- Links a toy robot's shoulder to its forearm. Folded in, it also locks the shoulder to the rocker that drives it; swung out, it frees it.
- Datum: the shoulder's upright Ø3.0 bar. "Along" is toward the elbow when folded, "in" is toward the body.
- Shoulder: slot 4.6 mm high, floor 3.7 in; its pad reaches 13.5 along. Two pips, 0.18 mm high, face each other across the slot 8.5 along, to hold the folded arm.
- Lock: a passage 3.1 mm high from 9.65 along, through the shoulder (to 9.5 in) and the rocker (9.7 to 12.7 in). The rocker's upper flank ends 14.2 along. Both pivot 8.4 along, 7.0 below.
- Lock load 23 mN m about that pivot.
- Forearm: two Ø3.0 sockets, 5.0 mm apart, in an elbow disc of Ø11.
- Swing 118°; goes on by hand; 400,000 a year, for either side.

Two hinges at right angles and a lock come out of one ABS moulding, 4.4 mm thick for the 4.6 mm slot and parted through its pins.

The elbow lies 19.5 mm from the bar: 13.5 mm of pad plus 5.5 mm of disc leaves 0.5 mm clear. Its Ø3.0 pins span 8.6 mm.

The lock pin, 12 mm long, stands 11.2 mm along, only 2.8 mm ahead of the pivot. A round pin there would carry 23 / 2.8 = 8 N and let the shoulder rattle. So the last 4 mm widen into a flat bit, 7.2 x 3 mm, which bears on the rocker out to at least 5.8 mm. That halves the force to 4 N and the rattle with it.

The bar sits in an eye 0.09 mm tight. Its mouth closes by 0.2 mm a side, and a 0.9 mm slit behind the eye frees the jaws to spring. The shoulder's pips click into a 2.4 mm slot through the arm.

The model, in CadQuery:

```python
"""Upper arm."""

import math
import cadquery as cq

LEAD = 0.3  # chamfer on pins and sockets
GRIP = 0.09  # on the diameter, in springy clips
SLIT = 0.9
FLARE = 20
ARM_BAR_D = 3.0
ARM_L, ARM_W, ARM_T, ARM_CLIP_D, ARM_SLOT, ARM_SLOT_W = 19.5, 4.6, 4.4, 6.2, (8, 16), 2.4
ARM_BARB, ARM_SLIT_END = 0.2, 3.8
LOCK_PIN_AT, LOCK_PIN_D, LOCK_PIN_L = 11.2, 3.0, 12.0
LOCK_BIT_AT = 15.4
LOCK_BIT_L = 4.0
ELBOW_PIN_D = 3.0
ELBOW_PIN_L = 8.6


def slot(plane, x0, x1, width, y=0):
    """A slot along x, its end arcs centred on x0 and x1."""
    return cq.Workplane(plane, origin=((x0 + x1) / 2, y, 0)).slot2D(x1 - x0 + width, width)


half = ARM_T / 2
arm = cq.Workplane("XY").box(ARM_L, ARM_W, ARM_T, centered=(False, True, True))
arm = arm.union(cq.Workplane("XY").circle(ARM_CLIP_D / 2).extrude(half, both=True))
arm = arm.union(cq.Workplane("XZ", origin=(ARM_L, 0, 0)).circle(ARM_T / 2).extrude(ARM_W / 2, both=True))

elbow_pins = (
    cq.Workplane("XZ", origin=(ARM_L, 0, 0))
    .circle(ELBOW_PIN_D / 2)
    .extrude(ELBOW_PIN_L / 2, both=True)
    .faces("<Y or >Y")
    .edges()
    .chamfer(LEAD)
)
arm = arm.union(elbow_pins)

# the lock pin ends in a flat bit, whose flanks bear on rocker and shoulder far out from their pivot
lock_pin = (
    cq.Workplane("XZ", origin=(LOCK_PIN_AT, 0, 0))
    .circle(LOCK_PIN_D / 2)
    .extrude(LOCK_BIT_L - LOCK_PIN_L)
)
lock_bit = (
    slot("XZ", LOCK_PIN_AT, LOCK_BIT_AT, LOCK_PIN_D, y=LOCK_PIN_L - LOCK_BIT_L)
    .extrude(-LOCK_BIT_L)
    .faces(">Y")
    .edges()
    .chamfer(LEAD)
)
arm = arm.union(lock_pin).union(lock_bit)

arm = arm.cut(slot("XY", *ARM_SLOT, ARM_SLOT_W).extrude(half, both=True))

# a tight eye for a bar, with a flared mouth that snaps over it
reach = 5.0
throat = ARM_BAR_D / 2 - ARM_BARB
waist = math.sqrt(ARM_BAR_D * ARM_BARB - ARM_BARB * ARM_BARB) + 0.3
flared = throat + (reach - waist) * math.tan(math.radians(FLARE))
mouth = (
    cq.Workplane("XY")
    .polyline(
        [
            (0, -throat),
            (0, throat),
            (-waist, throat),
            (-reach, flared),
            (-reach, -flared),
            (-waist, -throat),
        ]
    )
    .close()
    .extrude(half, both=True)
)
eye = cq.Workplane("XY").circle((ARM_BAR_D - GRIP) / 2).extrude(half, both=True)
arm = arm.cut(mouth).cut(eye)
arm = arm.cut(slot("XY", 0, ARM_SLIT_END, SLIT).extrude(half, both=True))

result = arm
```
